- Holds a frameless motor's stator in line with its gear inside a robot joint, and carries the brake behind it.
- Datum: the gear flange's seat, z = 0, positive rearward.
- Gear: flange 147 mm, body 115 mm reaching to z = 32.5; twelve M5 screws on a 132 mm circle.
- Housing: face at z = 5, then a 122 mm bore. A 3 mm dowel, pressed into that face on the screws' circle, stands 3 mm into the carrier's flange.
- Stator: 115 mm, z = 41 to 66; windings 109.4 mm across, to z = 72.5. Rotor gap 0.6 mm.
- Rotor bearing 30 × 42 × 7, clearance C3, z = 74.5 to 81.5. Its outer ring and the stator are bonded in.
- Brake: front face at z = 83.5, three M4 screws on a 72 mm circle.
- Two M4 heat-conducting posts stand there at x = ±48.5, y = 22.
- The motor's 21 × 8.4 mm plug must pass to the rear at y = 48.
- Joint torque 380 N m passes through the flange. 80 a year, two per robot.

Gear, stator and rotor bearing must share one axis to well within 0.6 mm. A cup open to the front allows that: gear pilot and stator seat are one 115.06 mm bore, and the 42.03 mm bearing seat lies at its bottom, all cut in one chucking. The bearing has 0.4 mm of room behind it, so that it finds its place along the shaft before its outer ring is bonded. After that it no longer floats: over 78 mm and 50 K the aluminium outgrows the steel by 0.04 mm, which the bearing's own end play of about 0.07 mm takes up.

I turn it from 6061 bar, which also leads the motor's heat to the housing. The side wall is about 3.2 mm. The 147 mm flange, 5 mm thick, is clamped between gear and housing; 380 N m at 66 mm radius is 480 N for each of twelve screws. Outside, a 121.88 mm land enters the housing with clearance, since no shaft is lined up by it.

The rear wall is 9 mm, enough thread for the M4 screws of brake and posts. A 23 × 10 mm window lets the finished motor plug through.

The model, in FreeCAD:

```python
"""Large motor carrier. z = 0 is the gear flange's seat, but here z is negative rearward: the brief's z = 5 is -5."""

import math

import FreeCAD as App
import Part
from FreeCAD import Vector

CLEAR = {2.5: 2.9, 3: 3.4, 4: 4.5, 5: 5.5, 6: 6.6, 8: 9, 10: 11, 16: 17.5}
REGISTER = 0.12  # H9/f8, for the land that enters the housing; no shaft is lined up by it
BOND = 0.06  # bonded seats
REAM_OVER = 0.03
LEAD_IN = 0.6
GEAR_SCREWS = 12
WINDING_ROOM = 2
BEARING_W, BEARING_FLOAT, REAR_WALL = 7, 0.4, 9
LEAD_ANGLE = 90
CARTRIDGE_PIN_D = 3
HEAT_BAR_Y = 22
HEAT_POST_PITCH = 97
HEAT_M = 4

bearing_d = 42
pillar_pcd, brake_m = 72, 4
WINDOW_L, WINDOW_W, WINDOW_R = 23, 10, 3  # the motor's plug passes this window in the rear wall
flange_d, flange_pcd, flange_m = 147, 132, 5
motor_d, stack, stack_z, winding, rim = 115, 25, -41, 6.5, 2.8
carrier_d, carrier_t, seat_t, lead_r = 122, 5, 11, 48

# Stations along the axis
stack_rear = stack_z - stack
floor_z = stack_rear - winding - WINDING_ROOM
rear_z = floor_z - REAR_WALL


def polar(r, angle, z=0):
    return Vector(r * math.cos(math.radians(angle)), r * math.sin(math.radians(angle)), z)


def circle_of(pcd, count, z, start=0):
    """Places on a bolt circle."""
    return [polar(pcd / 2, start + 360 * k / count, z) for k in range(count)]


def outline(*corners):
    """A half section from corners (diameter, z), or (diameter, z, chamfer): its points in the XZ plane."""
    spots, points = [Vector(c[0] / 2, 0, c[1]) for c in corners], []
    for k, corner in enumerate(corners):
        here, sides = spots[k], (spots[k - 1], spots[(k + 1) % len(spots)])
        points += [here + (side - here).normalize() * corner[2] for side in sides] if len(corner) > 2 else [here]
    return points


def holes(places, d, depth, way=-1):
    """Cutters for a pattern of like holes through a wall of that depth, drilled up (way 1) or down (-1)."""
    return [Part.makeCylinder(d / 2, depth + 0.5, place, Vector(0, 0, way)) for place in places]


def carrier_section():
    pilot_end, seat_end = -carrier_t - seat_t - 1, floor_z - BEARING_W - BEARING_FLOAT
    stator, windings = motor_d + BOND, motor_d - 2 * (rim - 1)
    return outline((stator, 0, LEAD_IN), (stator, stack_rear), (windings, stack_rear), (windings, floor_z),
                   (bearing_d + 0.03, floor_z, LEAD_IN), (bearing_d + 0.03, seat_end),
                   (bearing_d - 4, seat_end), (bearing_d - 4, rear_z, 0.3), (carrier_d - 0.6, rear_z, 1), (carrier_d - 0.6, pilot_end - 1),
                   (carrier_d - REGISTER, pilot_end), (carrier_d - REGISTER, -carrier_t), (flange_d, -carrier_t, LEAD_IN), (flange_d, 0, 0.3))


def heat_posts(z):
    return [Vector(i * HEAT_POST_PITCH / 2, HEAT_BAR_Y, z) for i in (-1, 1)]


def carrier_holes():
    return (holes(circle_of(flange_pcd, GEAR_SCREWS, 0, 15), CLEAR[flange_m], carrier_t)
            + holes(circle_of(flange_pcd, 1, 0), CARTRIDGE_PIN_D + REAM_OVER, carrier_t)
            + holes(circle_of(pillar_pcd, 3, rear_z), brake_m, REAR_WALL, 1)
            + holes(heat_posts(rear_z), HEAT_M, REAR_WALL, 1))


def plug_window():
    corner = polar(lead_r, LEAD_ANGLE, rear_z) - Vector(WINDOW_L / 2, WINDOW_W / 2, 0)
    box = Part.makeBox(WINDOW_L, WINDOW_W, REAR_WALL + 0.5, corner)
    upright = [e for e in box.Edges if abs(e.Vertexes[0].Z - e.Vertexes[1].Z) > 1]
    return box.makeFillet(WINDOW_R, upright)


def make_carrier():
    points = carrier_section()
    section = Part.Face(Part.makePolygon(points + points[:1]))
    carrier = section.revolve(Vector(0, 0, 0), Vector(0, 0, 1), 360)
    return carrier.cut(carrier_holes() + [plug_window()])


result = make_carrier()
Part.show(result)
```
